A servo's horn is driven by this piece, which also turns the position sensor. Heights are from the underside of its lower bearing, 4 x 7 x 2 mm, whose outer ring it carries. The upper bearing, 6 x 10 x 2.5 mm, starts at 6.95 mm. A 16-tooth pinion, module 0.4, 20 degrees, shift +0.55, drives it from 9.4 mm away, between 1.4 and 5.0 mm; a 12.06 mm wheel on that axis fills 5.0 to 6.7 mm. The housing is 13.1 mm wide inside. The sensor's split shaft, 1.6 mm over its flats, ends at 4.0 mm; at mid travel the flats lie along the line to the pinion. Horns need the 25-tooth, 5.9 mm spline up to 14.85 mm and an M3 thread. Case shoulders, 4.85 to 7.25 mm high and outside a 5.05 mm radius, must stop it 100 degrees each way. Loads are 0.284 N m and 19 N at the horn, with splashes. 100,000 a year.

Torque enters at the wheel and leaves at the spline, so I make both in one piece, with no pressed joint to slip. The spline is exposed to splashes, which points to stainless 420. It is metal injection moulded, tapped, hardened and ground at the two bearing seats.

The wheel has 31 teeth, is 12.7 mm across and 3.0 mm thick. Three tooth gaps opposite the pinion stay solid, because that part of the rim never meshes within the stops. A 2 mm wide lug stands there and meets the shoulders; at a 5.6 mm lever it takes 51 N.

A 6.5 mm collar lets the neighbouring wheel pass with 0.1 mm. The hub is 8.8 mm across, which leaves 0.9 mm of metal round the pressed bearing. The journal is 5.995 mm, so the upper bearing slides over the spline and onto it.

The sensor slot is 1.52 mm wide and squeezes the split shaft by 0.08 mm, which removes play. At the threaded spline, stall torque gives about 11 MPa of shear.

The model, in CadQuery:

```python
"""Output gear. Wheel, stop lug, journal and spline in one, with z = 0 on the face of its hub, level with the underside of the lower bearing. UPPER_Z, LOWER_Z, OUTPUT_Z, SPLINE_TOP and STOP_TOP count from the servo's bottom, 18.75 mm lower. With stock on the bearing seats it is the moulding, before it is tapped."""

import math
import cadquery as cq

DRAFT = 0.5
LEAD_IN = 0.3
OUTPUT_WHEEL = (0.4, 31, -0.55, 12.7, 0.015)  # module, teeth, shift, tip, thinning
PRESSURE_ANGLE, BREAK = 20, 0.1
SPLINE_TEETH, SPLINE_D, SPLINE_ROOT, SPLINE_LAND = 25, 5.9, 5.3, 0.12  # standard 25-tooth servo spline, 5.9 across
SPLINE_L, SPLINE_TOP, SPLINE_CHAMFER = 4.1, 33.6, 0.35
HORN_THREAD, HORN_THREAD_L, HORN_DRILL, HORN_DRILL_L = 3.0, 5.0, 2.5, 6.5  # M3 for the horn screw
UPPER_BEARING, UPPER_Z = (6.0, 10.0, 2.5), 25.7  # MR106
LOWER_BEARING, LOWER_Z = (4.0, 7.0, 2.0), 18.75  # MR74
JOURNAL_D, RECESS_D = UPPER_BEARING[0] - 0.005, LOWER_BEARING[1] - 0.01  # seats on the output gear: g5, pushed on by hand; N7, pressed
OUTPUT_Z, OUTPUT_FACE, OUTPUT_HUB_D, COLLAR_D = 20.25, 3.0, 8.8, 6.5
RELIEF = 0.2
END_PLAY = 0.2
SLOT_W, SLOT_L, SLOT_DEPTH = 1.52, 3.4, 2.0  # squeezes the potentiometer's split shaft, so that it turns without play
STOP_W = 2.0
STOP_REACH = 6.3
STOP_TOP = 25.3


def tooth_gaps(gear, z, face, uncut=0):
    """The gaps between involute teeth, as solids of length face from height z, with a tooth centred on +X; so many gaps on -X are left uncut."""
    module, teeth, shift, tip, thinning = gear
    alpha, pitch_r = math.radians(PRESSURE_ANGLE), module * teeth / 2
    base_r, root_r = pitch_r * math.cos(alpha), pitch_r - module * (1.25 - shift)
    foot_r, end_r = root_r + 0.2 * module, tip / 2 + 0.05 * module
    width = module * (math.pi / 2 - 2 * shift * math.tan(alpha)) + thinning

    def flank(r, side):
        roll = math.acos(min(base_r / r, 1))
        turn = width / (2 * pitch_r) - (math.tan(alpha) - alpha) + (math.tan(roll) - roll)
        return r * math.cos(turn), side * r * math.sin(turn)

    radii = [base_r + (end_r - base_r) * share for share in (0, 0.15, 0.4, 0.7, 1)]
    left, right = [[flank(r, side) for r in radii] for side in (1, -1)]
    feet = [(x * foot_r / base_r, y * foot_r / base_r) for x, y in (left[0], right[0])]
    gap = (
        cq.Workplane(origin=(0, 0, z))
        .moveTo(*feet[0])
        .lineTo(*left[0])
        .spline(left[1:], includeCurrent=True)
        .lineTo(end_r + module / 2, 0)
        .lineTo(*right[-1])
        .spline(right[-2::-1], includeCurrent=True)
        .lineTo(*feet[1])
        .threePointArc((root_r, 0), feet[0])
        .close()
        .extrude(face)
        .val()
    )
    pitch, count = 360 / teeth, teeth - uncut
    return (
        cq.Workplane()
        .polarArray(0, pitch / 2 - count // 2 * pitch, pitch, count, fill=False)
        .eachpoint(lambda place: gap.moved(place))
    )


def chamfered(points):
    """The (diameter, z) corners of a closed half section; a third number on a corner chamfers it."""
    corners = []
    for k, (d, z, *cut) in enumerate(points):
        if not cut:
            corners.append((d, z))
            continue
        for other in (points[k - 1], points[(k + 1) % len(points)]):
            share = cut[0] / math.hypot((other[0] - d) / 2, other[1] - z)
            corners.append((d + (other[0] - d) * share, z + (other[1] - z) * share))
    return corners


def turned(points):
    """A round piece, its half section revolved about Z."""
    outline = [(d / 2, z) for d, z in chamfered(points)]
    return cq.Workplane("XZ").polyline(outline).close().revolve(360, (0, 0, 0), (0, 1, 0))


def inset(points, distance):
    """The corners of a counterclockwise polygon with every side moved in by distance."""
    corners = []
    for k, (x, y) in enumerate(points):
        before, after = points[k - 1], points[(k + 1) % len(points)]
        a = math.atan2(y - before[1], x - before[0])
        b = math.atan2(after[1] - y, after[0] - x)
        reach = distance / math.cos((b - a) / 2)
        corners.append((x - reach * math.sin((a + b) / 2), y + reach * math.cos((a + b) / 2)))
    return corners


def bore(steps):
    """A stepped round body from (diameter, z) corners, about Z."""
    return turned([(0, steps[0][1]), *steps, (0, steps[-1][1])])


stock = 0

seat_d, recess, journal_d = RECESS_D - 2 * stock, LOWER_BEARING[2], JOURNAL_D + 2 * stock
wheel, journal, top = OUTPUT_Z - LOWER_Z, UPPER_Z - END_PLAY - LOWER_Z, SPLINE_TOP - LOWER_Z
journal_top, spline = journal + END_PLAY + UPPER_BEARING[2], top - SPLINE_L
tip = OUTPUT_WHEEL[3]

# Hub, wheel, collar and journal
gear = turned([
    (OUTPUT_HUB_D - 0.05, 0, BREAK), (OUTPUT_HUB_D, wheel), (tip, wheel), (tip, wheel + OUTPUT_FACE, 2 * BREAK),
    (COLLAR_D + 0.04, wheel + OUTPUT_FACE), (COLLAR_D, journal), (journal_d, journal), (journal_d, journal_top),
    (SPLINE_D + 0.03, journal_top + LEAD_IN), (SPLINE_D + 0.01, spline), (0, spline),
    (0, recess + RELIEF), (LOWER_BEARING[1] - 1.2, recess + RELIEF), (LOWER_BEARING[1] - 1.2, recess), (seat_d, recess),
    (seat_d, LEAD_IN - stock), (LOWER_BEARING[1] + 2 * LEAD_IN - 0.2, 0),
])
gear = gear.cut(tooth_gaps(OUTPUT_WHEEL, wheel, OUTPUT_FACE, uncut=3))

# Stop lug, on the part of the rim that never comes into mesh
lug_z = wheel + OUTPUT_FACE - LEAD_IN
lug_l = STOP_TOP - LOWER_Z - lug_z
lug = (
    cq.Workplane(origin=(0, 0, lug_z))
    .circle(STOP_REACH)
    .extrude(lug_l, taper=DRAFT)
    .intersect(
        cq.Workplane(origin=(-tip / 2, 0, lug_z))
        .rect(tip, STOP_W)
        .extrude(lug_l, taper=DRAFT)
    )
)
gear = gear.union(lug)

# Spline, with a chamfered end
pitch, land = 2 * math.pi / SPLINE_TEETH, SPLINE_LAND / SPLINE_D
tooth = ((SPLINE_D, -land), (SPLINE_D, land), (SPLINE_ROOT, pitch / 2 - land), (SPLINE_ROOT, pitch / 2 + land))
star = [(d / 2 * math.cos(k * pitch + turn), d / 2 * math.sin(k * pitch + turn)) for k in range(SPLINE_TEETH) for d, turn in tooth]
star_top = inset(star, SPLINE_L * math.tan(math.radians(DRAFT)))
splined = cq.Solid.makeLoft(
    [cq.Wire.makePolygon([cq.Vector(x, y, z) for x, y in points], close=True) for points, z in ((star, spline), (star_top, top))],
    True,
)
gear = gear.union(cq.Workplane(obj=splined))
gear = gear.cut(turned([(SPLINE_D - 2 * SPLINE_CHAMFER - 0.1, top), (SPLINE_D + 0.1, top), (SPLINE_D + 0.1, top - SPLINE_CHAMFER - 0.1)]))

# Slot for the potentiometer, with a lead-in
slot_z = recess + RELIEF
gear = gear.cut(cq.Workplane(origin=(0, 0, slot_z)).slot2D(SLOT_L, SLOT_W).extrude(SLOT_DEPTH))
gear = (
    gear.edges(cq.selectors.BoxSelector((-SLOT_L, -SLOT_W, slot_z - 0.1), (SLOT_L, SLOT_W, slot_z + 0.1), boundingbox=True))
    .chamfer(LEAD_IN)
)

if stock:
    gear = gear.cut(bore([(HORN_THREAD + 2 * BREAK, top), (HORN_DRILL - 0.2, top - 0.45), (HORN_DRILL - 0.3, top - HORN_THREAD_L)]))
else:
    gear = gear.cut(bore([
        (HORN_THREAD + 2 * BREAK, top), (HORN_THREAD, top - BREAK), (HORN_THREAD, top - HORN_THREAD_L), (HORN_DRILL, top - HORN_THREAD_L),
        (HORN_DRILL, top - HORN_DRILL_L), (0.01, top - HORN_DRILL_L - 0.3 * HORN_DRILL),
    ]))

result = gear
```
